Ballast for a pool cleaner sits crosswise in an open pod, and this cap closes the right side. Datum: the bar's axis and its mid-length; y forward, z up.

- Bar: Ø25, 177 g, ending 22.6 mm to the right. It must not rattle.
- Pocket: four-sided, corners (y, z) at (−11, −15), (23, −13), (5, 21) and (−21, 25), rounded 13, 10, 14 and 5 mm, with 0.4 mm more all round. It ends on a web 1.5 mm from mid-length, which is open inside a 1.4 mm ledge.
- The pod's side is at 23 mm; stay within 27 mm.
- The opposite cap has a 1.5 mm skirt of the same outline. Two windows, 2.3 mm wide and 11.4 mm long, lie 11 mm left of mid-length, at (−7, 22) and (−18, 10).
- No screws or exposed metal; works outdoors and floods with chlorinated or salt water.
- 50,000 a year.

With no screws allowed, the two caps have to hold each other, so I want a plastic that bends without cracking and ignores chlorine: PP, injection moulded, with a 1.5 mm wall. It needs a UV stabiliser, as plain PP turns brittle in the sun.

Two hooks, 10 mm wide, pass through the open web and snap into the opposite cap's windows. Each is about 1.25 mm thick and 11.5 mm long past the skirt. Its barb must dip 0.58 mm to reach its window, as the opposite skirt tapers inward by 0.08 mm on the way. This strains the root by 1.5 × 1.25 × 0.58 / 11.5² = 0.8%, well within PP's reach. A slide in the mould forms the back of each barb.

Three narrow ribs inside run along the last 10 mm of the bar. They stand 0.1 mm inside the bar's surface and are crushed as the cap goes on, which takes up 0.2 mm on the diameter. A PP moulding of this size varies by about ±0.1 mm and a drawn bar runs up to 0.05 mm under, 0.15 mm together; at 0.04 mm the ribs would take up only 0.08 mm, and some bars would rattle. The opposite cap's designer is asked for ribs of the same 0.1 mm, to hold the bar's other end. The ribs ramp up over 4 mm to start easily. The end wall clears the bar by 0.4 mm, and the outer face stands at 24.5 mm with a 2 mm round on its edge.

The part in CadQuery (millimetres):

```python
"""Right weight cap. Its two hooks reach through the pod, above and behind the ballast, and clip into the left cap. Here the bar's axis lies at y = 129.2, z = 31.9; x counts from its mid-length."""

import math
import cadquery as cq

CORE_DRAFT = math.tan(math.radians(0.55))
PLAY = 0.2
LEDGE_X = 1.5
CAP_OUTLINE = [(118, 17, 13), (152.6, 18.5, 10), (134.6, 52.5, 14), (108, 56.5, 5)]
CAP_X = 24.5
CAP_WALL = 1.5
CLIP_SIDES = [(2, 0.47), (3, 0.36)]  # side of the outline, share of its length
CLIP_WIDTH = 10
CLIP_REACH = 10
CLIP_BARB = 0.5
BALLAST_AT = (129.2, 31.9)
BALLAST_R = 12.5
CRUSH_RIB, CRUSH, CRUSH_ANGLES = 1.2, 0.1, (28, 194, 272)  # ribs that grip the bar: width, squeeze and places
HOOK_THICK = 1.3
HOOK_NOSE = 2


def grown(corners, by):
    """The outline moved outward by one size."""
    count = len(corners)
    points = [cq.Vector(c[0], c[1]) for c in corners]
    ways = [(points[(k + 1) % count] - points[k]).normalized() for k in range(count)]
    moved = []
    for k, (_, _, radius) in enumerate(corners):
        turn = ways[k - 1].cross(ways[k]).z
        point = points[k] + (ways[k - 1] - ways[k]) * (by / turn)
        moved.append((point.x, point.y, radius + by))
    return moved


def outline(corners, x):
    """A wire of straight sides and round corners."""
    points = [cq.Vector(c[0], c[1]) for c in corners]
    wire = cq.Workplane("YZ", origin=(x, 0, 0))
    for k, (point, (_, _, radius)) in enumerate(zip(points, corners)):
        back, ahead = (points[k - 1] - point).normalized(), (points[(k + 1) % len(points)] - point).normalized()
        half = back.getAngle(ahead) / 2
        reach, rise = radius / math.tan(half), radius / math.sin(half) - radius
        start, end = point + back * reach, point + ahead * reach
        middle = point + (back + ahead).normalized() * rise
        wire = wire.lineTo(start.x, start.y) if k else wire.moveTo(start.x, start.y)
        wire = wire.threePointArc((middle.x, middle.y), (end.x, end.y))
    return wire.close().val()


def drafted(corners, start, end):
    """A prism that narrows from start to end."""
    narrowed = grown(corners, -abs(end - start) * CORE_DRAFT)
    return cq.Workplane(obj=cq.Solid.makeLoft([outline(corners, start), outline(narrowed, end)], True))


def crush_ribs(start, end, lead):
    """Ribs along the ballast that its bar flattens as it is pressed in; they ramp up from start over the length lead."""
    tip, root = BALLAST_R - CRUSH, BALLAST_R + 0.9
    side = [(start, root), (start, BALLAST_R + 0.4), (start + lead, tip), (end, tip), (end, root)]
    rib = cq.Workplane("XY", origin=(0, *BALLAST_AT)).polyline(side).close().extrude(CRUSH_RIB / 2, both=True)
    return [rib.rotate((0, *BALLAST_AT), (1, *BALLAST_AT), angle) for angle in CRUSH_ANGLES]


def clip_places():
    """Where the caps clip together: on the skin of their skirts, with z pointing outward."""
    places = []
    for side, share in CLIP_SIDES:
        start, end = (cq.Vector(0, *corner[:2]) for corner in (CAP_OUTLINE * 2)[side:side + 2])
        places.append(cq.Plane(origin=start + (end - start) * share, xDir=(1, 0, 0), normal=(end - start).cross(cq.Vector(1, 0, 0))))
    return places


def weight_cap():
    """Its ribs grip the end of the ballast, so that neither rattles."""
    cap = drafted(CAP_OUTLINE, LEDGE_X, CAP_X).faces(">X").edges().fillet(2)
    core = drafted(grown(CAP_OUTLINE, -CAP_WALL), LEDGE_X, CAP_X - CAP_WALL).faces(">X").edges().fillet(0.4)
    cap = cap.cut(core)
    for rib in crush_ribs(CAP_X - 12, CAP_X - CAP_WALL + 0.2, 4):
        cap = cap.union(rib)
    return cap


back, root = -CAP_WALL - PLAY, CAP_X - CAP_WALL / 2
hook = [(root, -CAP_WALL + 0.3), (LEDGE_X, -CAP_WALL + 0.3), (LEDGE_X, back), (-CLIP_REACH, back), (-CLIP_REACH, CLIP_BARB - CAP_WALL), (-CLIP_REACH - 0.4, CLIP_BARB - CAP_WALL),
        (-CLIP_REACH - HOOK_NOSE, back - 0.3), (-CLIP_REACH - HOOK_NOSE, back - HOOK_THICK + 0.2), (root, back - HOOK_THICK - 0.2)]

# the hooks narrow toward their noses
wide = (CLIP_WIDTH + 0.5) / 2
narrow = wide - (CAP_X + 2 * CLIP_REACH) * CORE_DRAFT
taper = (
    cq.Workplane("XY")
    .polyline([(CAP_X, -wide), (CAP_X, wide), (-2 * CLIP_REACH, narrow), (-2 * CLIP_REACH, -narrow)])
    .close()
    .extrude(5, both=True)
)
clip = cq.Workplane("XZ").polyline(hook).close().extrude(CLIP_WIDTH, both=True).intersect(taper)

cap = weight_cap()
for place in clip_places():
    cap = cap.union(cq.Workplane(obj=clip.val().moved(place.location)))

result = cap
```
